A clamping plate slides on two upright posts, and this is the one it leaves when it swings open. Heights are in mm from the post's seat.
- The seat is a flat on the steel base with a 9 mm hole for an M8 screw from below.
- A plastic sleeve in the plate, bore 22.0 with a 1 mm lead-in, slides on the post with 0.2 of play.
- An M8 stud presses sideways on it with 940 N to lock the plate, at any height up to 323. It needs full diameter there.
- Raised to swing, the plate's underside passes at 339 but may sag by 4.
- Coming back, the sleeve can be up to 4 off line and must find the post by itself.
- It is wiped with 70% ethanol and handled daily.
- Quantity: 1,200 a year.

The sleeve fixes the diameter at 21.8 mm; length and tip are the real questions.

At its highest, the stud covers 319 to 327 mm. Full diameter therefore runs to 327, and a 5 mm cone on top makes the post 332 mm long. That leaves 7 mm under the raised plate, and 3 mm when it sags.

The cone takes 3 mm off the radius, which brings the tip down to 7.9 mm. The sleeve's mouth has a radius of 12 with its lead-in, so it catches the post from 4.1 mm off line.

Stainless 303 needs no coating, which a sliding sleeve and a stud would wear through, and it machines well. The post is turned from bar and polished. Its foot has an M8 thread 22 mm deep and a 0.5 mm chamfer, so that it sits flat on its seat.

The part in OpenSCAD (millimetres):

```openscad
// Short post.

$fn = 96;

POST_D = 21.8;
SHORT_POST = 332;
POST_CONE = [3, 5];  // off the radius, and height; the cone leads the plate's sleeve on from 4 off line
THREAD_D = 8;
TAP_DRILL = 6.8;
BLIND = [22, 26];  // depth of thread and of drill
eps = 0.01;

// A blind tapped hole going down from z = 0, with its drill's point.
module tapped(d, drill_d, depths) {
    thread = depths[0];
    drill = depths[1];
    core = drill_d / 2;
    rotate_extrude()
        polygon([
            [0, eps], [d / 2, eps], [d / 2, -thread], [core, -thread],
            [core, -drill], [0, -drill - core * tan(20)]
        ]);
}

module post(length, cone) {
    r = POST_D / 2;
    difference() {
        rotate_extrude()
            polygon([
                [0, 0], [r - 0.5, 0], [r, 0.5], [r, length - cone[1]],
                [r - cone[0], length], [0, length]
            ]);
        rotate([180, 0, 0])
            tapped(THREAD_D, TAP_DRILL, BLIND);
    }
}

post(SHORT_POST, POST_CONE);
```
